Four brackets hang a drone's liquid tank from two 20 mm crossbars, and each bracket needs a removable half that clamps it to the bar; that makes 1,200 a year. From the bar's axis, the bracket has two tapped M3 holes, 18 mm above and 18 mm below. Its joint face stops 0.3 mm short of the bar's middle plane and is 14 mm wide along the bar. The tank loads each bracket with up to 100 N, 38 mm to one side of the bar, which tries to turn it. The bar is powder coated, and spray reaches everything.

Friction has to resist 100 N x 38 mm = 3.8 N m. With a modest 1,000 N in each M3 screw, the bar is gripped by 2,000 N on both sides, so 0.2 x 4,000 N x 10 mm = 8 N m.

The cap is a half ring with a 20 mm bore and a 4 mm wall, and it has two flat ears reaching 22 mm from the axis. It also stops 0.3 mm short of the middle, so the screws squeeze the bar before the faces meet. At the ear's root, 4.9 mm from the screw, 1,000 N bends the 14 x 4.7 mm section to about 95 MPa, well within 6061-T6. Fillets of 3.2 mm ease that corner. The profile is the same right through, so it is milled from flat bar in one setting, then drilled 3.4 mm in a jig.

The part in build123d (millimetres):

```python
"""Hanger cap."""

import functools
import math
from build123d import *

BAR_D = 20
CLAMP_GAP = 0.3
HANGER_T = 14
HANGER_RING = 4
HANGER_SCREW = 18
CLEAR = {3: 3.4, 4: 4.5, 5: 5.5}
X = Vector(1, 0, 0)
SIDES = (-1, 1)
once = functools.cache


def rod(d, start, way, length, mode=Mode.ADD):
    add(Solid.make_cylinder(d / 2, length, Plane(Vector(start), z_dir=Vector(way))), mode=mode)


def bore(d, start, way, depth):
    rod(d, start, way, depth, Mode.SUBTRACT)


def near(corners, *points):
    return [min(corners, key=lambda v: (Vector(v) - Vector(*p)).length) for p in points]


HANGER_EAR = HANGER_SCREW + 4
HANGER_LID = 5


def hanger_clamp(way, thick):
    with BuildSketch() as half:
        Circle(BAR_D / 2 + HANGER_RING)
        Rectangle(2 * thick, 2 * HANGER_EAR)
        Circle(BAR_D / 2, mode=Mode.SUBTRACT)
        split(bisect_by=Plane.YZ.offset(way * CLAMP_GAP), keep=Keep.TOP if way > 0 else Keep.BOTTOM)
        fillet(near(half.vertices(), *[(way * thick, s * math.sqrt((BAR_D / 2 + HANGER_RING) ** 2 - thick ** 2)) for s in SIDES]), 3.2)
    return half.sketch


@once
def make_hanger_cap():
    with BuildPart() as p:
        extrude(Plane.XZ * hanger_clamp(1, HANGER_LID), HANGER_T / 2, both=True)
        for s in SIDES:
            bore(CLEAR[3], (0, 0, s * HANGER_SCREW), X, BAR_D)
    return p.part


result = make_hanger_cap()
```
